Please design the rod that turns a glider's tail flap. It runs along the hinge line from a servo coupling, through a bush, into the flap. Take the coupling's mouth as zero, positive toward the flap.

- Coupling: a square socket, 3.2 mm across, with a screw head in its bottom whose top is at −5.0.
- Bush: plain polyamide, bore 4.08 mm, from 3.75 to 7.75.
- Flap: printed resin. Its root is at 13.7 and it is about 9 mm thick on the hinge line at 45. Its socket will be made to suit your rod.

The servo can stall at 0.4 N m. The flap turns 20° each way and has to keep its angle to the servo. The rod works dry, at down to −70 °C, and adds to the mass at the tail, where we want little. Quantity: 200 a year.

The bush fixes the diameter at 4 mm, and the coupling asks for a square. I use the same square at the flap's end, so torque and angle pass through flats and not through glue alone.

The rod is 50 mm long. It starts at −4.7, 0.3 mm clear of the screw head, and reaches 31.6 mm into the flap, which spreads the load in the resin. Each square is 5.5 mm long and 3.15 mm across. It slides into the 3.2 mm socket with 0.05 mm to spare, which costs about 1° of flap play each way. Chamfers of 0.7 mm lead both ends in.

At stall the round part sees 16 × 400 / (π × 4³) = 32 MPa in shear and the squares about 60. Aluminium 7075 carries that easily at a third of steel's mass.

Drawn rod is faced and chamfered on the lathe, the squares are milled in a collet, and the smooth drawn surface runs in the bush as it is.

The part in FreeCAD (millimetres):

```python
"""Torque rod, along z toward the flap. Its z = 0 is the end in the coupling, at -4.7 from the coupling's mouth."""

import FreeCAD as App
import Part
from FreeCAD import Vector

ROD_D, ROD_L, ROD_SQUARE, ROD_SQUARE_L, ROD_LEAD_IN = 4, 50, 3.2, 5.5, 0.7  # its square ends clock the flap to the servo
ROD_PLAY = 0.05  # the rod's squares are this much under the coupler's socket
ROD_FLATS = ROD_SQUARE - ROD_PLAY

rod = Part.makeCylinder(ROD_D / 2, ROD_L)
rod = rod.makeChamfer(ROD_LEAD_IN, [e for e in rod.Edges if isinstance(e.Curve, Part.Circle)])
for z in (0, ROD_L - ROD_SQUARE_L):
    around = Part.makeCylinder(ROD_D, ROD_SQUARE_L, Vector(0, 0, z))
    square = Part.makeBox(ROD_FLATS, ROD_FLATS, ROD_SQUARE_L, Vector(-ROD_FLATS / 2, -ROD_FLATS / 2, z))
    rod = rod.cut(around.cut(square))

result = rod
Part.show(result)
```
